- Closes the base of an indoor robot and carries its lamp tower; lifts off with the tower for service.
- Datum: mast axis, x rearward, underside.
- Skirt below: 700x450, corners R48, recessed 30 over the sides' middle 364 and ends' middle 144 by 50 mm R20 steps. M3 nuts: (0,±186.5), (−311.5,±61), (±267,±216.5), (±341.5,±149.5).
- Holes 3.8 wide, free to 6 deep, to steady: (±342.9,±184.2), (±309.2,±217.9), (±188.5,±188.5), (±225.5,±218.5), (±313.5,±78.5), (±343.5,±115.5), (311.5,±61).
- Mast: 30 square, M8 thread in its end. Its four feet take M6 screws 50 from the axis, on x and y, into a frame plate touching the underside, with a 24 mm hole on the axis; 42 N m.
- Lidar: 76 across at (−277,0), standing through.
- Eight ballasts, 2 kg: x from 92, pitch 32.5; M4 at y ±170.
- Terminal cover, M3: (84,180.5), (205,180.5), (310,180.5). Earth, M4: (57,150).
- 20 a year.

The deck is lifted by hand together with the tower, so weight counts. In 3 mm 5052 it weighs about 2.2 kg; in steel it would be 6.4 kg. It is laser-cut flat and powder coated, with the nut holes and earth point masked.

The 42 N m does not have to bend it. The foot screws clamp it against the frame plate, and the load passes straight through. Their holes are 9 mm, which gives an M6 screw 1.5 mm of play each way, so the rim's screws can settle the deck's place. A central 8.4 mm hole takes an M8 screw from below that keeps the mast on when the foot screws are out.

The rim overhangs the skirt by 1 mm. Its twelve M3 holes are countersunk to leave the top flat. 3 mm holes take flush studs for the 3.8 mm holes below, pressed in before the deck is coated. The lidar's hole is 79 mm, 1.5 mm clear all round, so the deck lifts over it. Ballasts and cover get clinched fasteners.

CAD program (build123d, mm):

```python
"""Deck."""

import math
from build123d import *

CLEAR = {3: 3.4, 4: 4.5, 5: 5.5, 6: 6.6, 8: 8.4}  # clearance holes, ISO 273
CLINCH = {3: (4.2, 6.3, 1.5), 4: (5.4, 7.9, 2), 5: (6.4, 8.7, 2), 6: (8.7, 11, 4)}  # self-clinching nuts: hole, body, height
COUNTERSINK = {3: 6.8, 5: 13.4}  # for ISO 10642 heads; the deck has only M3
LENGTH, WIDTH, CORNER_R = 700, 450, 48
RECESS, STEP_L, STEP_R = 30, 50, 20
SIDE_L, END_L = 364, 144
SIDE_Y, END_X = WIDTH / 2 - RECESS, LENGTH / 2 - RECESS
CORNER_X, CORNER_Y = LENGTH / 2 - CORNER_R, WIDTH / 2 - CORNER_R
LOBE_SIDE_L = CORNER_X - SIDE_L / 2 - STEP_L
LOBE_END_L = CORNER_Y - END_L / 2 - STEP_L
SKIRT_Z, SKIRT_H = 30, 120
DECK_T, DECK_OVERHANG = 3, 1
DECK_Z = SKIRT_Z + SKIRT_H
SCREW_LINE = 8.5
SKIRT_SCREW_X = 135
END_SCREW_Y = 61
BOSS_IN = 6.5
BOSS_ANGLE = 10
POST_STUD = (3, 8)
PROFILE_30 = (30, 8.2, 2.2, 9, 16.5, 2.2, 6.8, 2)
DECK_EARTH_AT = (57, 150)
EARTH_STUD = (4, 10)
LIDAR_X = -277
LIDAR_D = 76
LIDAR_PLAY = 1.5
MAST = PROFILE_30[0]
FOOT_HOLE = 35
FOOT_SCREW_R = MAST / 2 + FOOT_HOLE
DECK_FLOAT = 1.5
KEEPER_D = 8
LAMPS = 8
BALLAST_HOLES = 340
BALLAST_X = 92
BALLAST_PITCH = 32.5
COVER_SCREW_X = (84, 205, 310)
COVER_SCREW_Y = 180.5
QUADRANTS = ((-1, -1), (-1, 1), (1, -1), (1, 1))


def pair(pitch, centre=(0, 0)):
    return [(centre[0] + s * pitch / 2, centre[1]) for s in (-1, 1)]


def polar(radius, angle):
    return radius * math.cos(math.radians(angle)), radius * math.sin(math.radians(angle))


def bolt_circle(diameter, start=45):
    return [polar(diameter / 2, start + 90 * k) for k in range(4)]


def frame(origin, x_dir, z_dir):
    return Plane(origin, x_dir, z_dir).location


def plan(places, points):
    """Where these points of a piece lie in plan, for each of its places."""
    return [tuple((place * Pos(*point)).position)[:2] for place in places for point in points]


def step_place(origin, along, outward):
    """Where the post under one of the outline's steps stands; turned over, the same post serves the other hand."""
    up = Vector(*along).cross(Vector(*outward))
    return frame((*origin, SKIRT_Z if up.Z > 0 else DECK_Z), along, up)


SIDE_PLACES = [Rot(0, 0, a) * Pos(0, -SIDE_Y, SKIRT_Z) for a in (0, 180)]
FRONT_PLACE, REAR_PLACE = [Rot(0, 0, a) * Pos(0, -END_X, SKIRT_Z) for a in (-90, 90)]
LOBE_SIDE_PLACES = [Rot(0, 0, a) * Pos(s * (CORNER_X - LOBE_SIDE_L / 2), -WIDTH / 2, SKIRT_Z) for a in (0, 180) for s in (-1, 1)]
LOBE_END_PLACES = [Rot(0, 0, a) * Pos(s * (CORNER_Y - LOBE_END_L / 2), -LENGTH / 2, SKIRT_Z) for a in (-90, 90) for s in (-1, 1)]
CORNER_PLACES = [Pos(sx * CORNER_X, sy * CORNER_Y, SKIRT_Z) * Rot(0, 0, a) for (sx, sy), a in zip(QUADRANTS, (180, 90, 270, 0))]
STEP_PLACES = [step_place((sx * SIDE_L / 2, sy * SIDE_Y), (sx, 0, 0), (0, sy, 0)) for sx, sy in QUADRANTS]
STEP_PLACES += [step_place((sx * END_X, sy * END_L / 2), (0, sy, 0), (sx, 0, 0)) for sx, sy in QUADRANTS]
CORNER_BOSSES = [polar(CORNER_R - BOSS_IN, a) for a in (BOSS_ANGLE, 90 - BOSS_ANGLE)]
STEP_BOSSES = [(BOSS_IN, -BOSS_IN), (STEP_L - BOSS_IN, RECESS - BOSS_IN)]
POST_SCREWS = plan(CORNER_PLACES, CORNER_BOSSES) + plan(STEP_PLACES, STEP_BOSSES)
MIDDLE_NUT = [(0, SCREW_LINE)]
SKIRT_NUTS, END_NUTS = pair(2 * SKIRT_SCREW_X, (0, SCREW_LINE)), pair(2 * END_SCREW_Y, (0, SCREW_LINE))
PANELS = {  # each panel's places, and the nuts in its upper and its lower flange
    "Side skirt": (SIDE_PLACES[:1], MIDDLE_NUT, SKIRT_NUTS), "Inlet skirt": (SIDE_PLACES[1:], MIDDLE_NUT, SKIRT_NUTS),
    "Front panel": ([FRONT_PLACE], END_NUTS, END_NUTS), "Rear panel": ([REAR_PLACE], [], END_NUTS),
    "Lobe side panel": (LOBE_SIDE_PLACES, MIDDLE_NUT, MIDDLE_NUT), "Lobe end panel": (LOBE_END_PLACES, MIDDLE_NUT, MIDDLE_NUT)}
DECK_SCREWS = [point for places, upper, _ in PANELS.values() for point in plan(places, upper)]
DECK_STUDS = POST_SCREWS + plan([REAR_PLACE], END_NUTS)  # the rear panel's lie under the last ballast
FOOT_SCREWS = bolt_circle(2 * FOOT_SCREW_R, 0)
BALLASTS = [BALLAST_X + k * BALLAST_PITCH for k in range(LAMPS)]
BALLAST_SCREWS = [(x, s * BALLAST_HOLES / 2) for x in BALLASTS for s in (-1, 1)]
COVER_SCREWS = [(x, COVER_SCREW_Y) for x in COVER_SCREW_X]


def holes(points, diameter):
    """Round holes in the sketch that is open."""
    with Locations(*points):
        Circle(diameter / 2, mode=Mode.SUBTRACT)


def base_outline(grow):
    run = (STEP_L - RECESS) / 2
    quarter = [(END_X, END_L / 2 + run), (LENGTH / 2, END_L / 2 + run + RECESS), (LENGTH / 2, WIDTH / 2),
               (SIDE_L / 2 + run + RECESS, WIDTH / 2), (SIDE_L / 2 + run, SIDE_Y)]
    half = quarter + [(-x, y) for x, y in reversed(quarter)]
    with BuildSketch() as outline:
        Polygon(*half, *[(-x, -y) for x, y in half], align=None)
        by_reach = outline.vertices().sort_by(lambda v: abs(v.X) + abs(v.Y))
        fillet(by_reach[-4:], CORNER_R)
        fillet([v for v in outline.vertices() if any(v.distance_to(step) < 0.01 for step in by_reach[:-4])], STEP_R)
        offset(amount=grow)
    return outline.sketch


with BuildPart() as deck:
    with BuildSketch():
        add(base_outline(DECK_OVERHANG))
        holes([(LIDAR_X, 0)], LIDAR_D + 2 * LIDAR_PLAY)
        holes(COVER_SCREWS, CLINCH[3][0])
        holes(DECK_STUDS, POST_STUD[0])
        holes(FOOT_SCREWS, 6 + 2 * DECK_FLOAT)
        holes([(0, 0)], CLEAR[KEEPER_D])
        holes(BALLAST_SCREWS, CLINCH[4][0])
        holes([DECK_EARTH_AT], EARTH_STUD[0])
    extrude(amount=DECK_T)
    with Locations(*[(x, y, DECK_T) for x, y in DECK_SCREWS]):
        CounterSinkHole(CLEAR[3] / 2, COUNTERSINK[3] / 2, counter_sink_angle=90)

result = deck.part
```
